- The sliding rod of a screw cylinder: it carries thrust from the piston to the tool's rod end, and covers the screw.
- Datum: its front face, against which the rod end's collar seats. The rod end has an M40 x 1.5 plug, 25 mm long.
- The piston's face is at 234 mm. Behind it come an M45 x 1.5 thread 17 mm deep, a relief to 21 mm, and a 40 mm seat shared with the ball nut, which begins 30 mm behind that face.
- Inside, a 25 mm screw turns. Its tip bush, 35.6 mm across, runs between 85 and 257 mm.
- Outside, it slides 150 mm through a 50 mm lined bush and a wiper, at 83 mm/s.
- 15 kN each way, 30 N sideways at the tool. Both threads are tightened to 120 Nm.
- Dust and splashes; 400 a year.

Since the screw has to disappear inside, I start from C45 tube. It is drilled true right through, and the outside is then turned on a centre in that bore, so both run on one axis. The bore is honed to 36 mm from 60 mm onward, which covers the tip bush's whole path. The outside is ground to 49.92 mm, and 0.02 mm of hard chrome against dust and wear brings it to 49.96.

The tail carries M45 x 1.5 and then a 39.97 mm pilot. The thread alone would not centre the rod; the pilot enters the ball nut's own seat, so the two line up. It ends 27 mm behind the piston's face, short of the nut. The thread relief is the weakest place: 42.6 over 36 mm leaves 407 mm², or 37 MPa at 15 kN.

Two 6 mm spanner holes, 4 mm deep, sit at 228 mm. Even at full stroke they stay behind the bush, so they never damage its lining.

The model, in build123d:

```python
"""Rod."""

import math
from build123d import *

SLIP = 0.03  # off a spigot's diameter
EDGE = 0.5  # lead-in chamfer
SMALL_EDGE = 0.3
FINE = 1.5  # pitch of the rod's threads
RELIEF, RELIEF_DEPTH = 4, 1.2  # behind these threads
ROD_D = 50
ROD_PLAY, CHROME = 0.04, 0.02  # f7 over the chrome
ROD_GROUND_D = ROD_D - ROD_PLAY - 2 * CHROME
ROD_BORE, ROD_BORE_AT, ROD_L = 36, 60, 234  # honed H8 wherever the tip bush runs
ROD_TAIL_D, ROD_THREAD_L, ROD_TAIL_L = 45, 19, 27  # M45 x 1.5, then a pilot that shares the ball nut's seat in the piston
ROD_SPANNER_AT, ROD_SPANNER_DEPTH = ROD_L - 6, 4  # two holes for a pin spanner, where the rod never reaches its bush
PLUG_D = 40
PLUG_THREAD = 27
SPANNER_HOLE = 6
BALL_NUT_D = 40


def lands(start, *steps, inside=False):
    """The (diameter, z) outline of a stepped shaft or bore. A step is (diameter, its end, chamfer at its start, chamfer at its end)."""
    way, points = (2 if inside else -2), []
    for d, end, first, last in ((*step, 0, 0)[:4] for step in steps):
        points += [(d + way * first, start), (d, start + first)] if first else [(d, start)]
        points += [(d, end - last), (d + way * last, end)] if last else [(d, end)]
        start = end
    return [p for k, p in enumerate(points) if k == 0 or math.dist(p, points[k - 1]) > 1e-6]


def half_section(outside, inside=None):
    """The sketch to revolve, between an outside and an inside outline."""
    inside = inside or [(0, outside[0][1]), (0, outside[-1][1])]
    with BuildSketch(Plane.XZ) as section:
        with BuildLine():
            Polyline([(d / 2, z) for d, z in outside + inside[::-1]], close=True)
        make_face()
    return section.sketch


def polar(radius, angle):
    return (radius * math.cos(math.radians(angle)), radius * math.sin(math.radians(angle)))


def radial(angle, radius, z):
    """A plane that looks outward at that angle and radius, with its x along the piece's axis."""
    return Plane((*polar(radius, angle), z), x_dir=(0, 0, 1), z_dir=(*polar(1, angle), 0))


ROD_PILOT_D, ROD_SPANNER_ANGLES = BALL_NUT_D - SLIP, (90, 270)
ROD_OUTSIDE = lands(0, (ROD_GROUND_D, ROD_L, EDGE, SMALL_EDGE), (ROD_TAIL_D - 2 * RELIEF_DEPTH, ROD_L + RELIEF), (ROD_TAIL_D, ROD_L + ROD_THREAD_L, 0, RELIEF_DEPTH),
                    (ROD_PILOT_D, ROD_L + ROD_TAIL_L, 0, EDGE))
ROD_INSIDE = lands(0, (PLUG_D, PLUG_THREAD, EDGE), (PLUG_D + 0.5, PLUG_THREAD + RELIEF), (PLUG_D - FINE, ROD_BORE_AT), (ROD_BORE, ROD_L + ROD_TAIL_L, 0, 0.8), inside=True)

with BuildPart() as part:
    revolve(half_section(ROD_OUTSIDE, ROD_INSIDE), Axis.Z)
    with Locations([radial(angle, ROD_GROUND_D / 2, ROD_SPANNER_AT) for angle in ROD_SPANNER_ANGLES]):
        Hole(SPANNER_HOLE / 2, ROD_SPANNER_DEPTH)

result = part.part
```
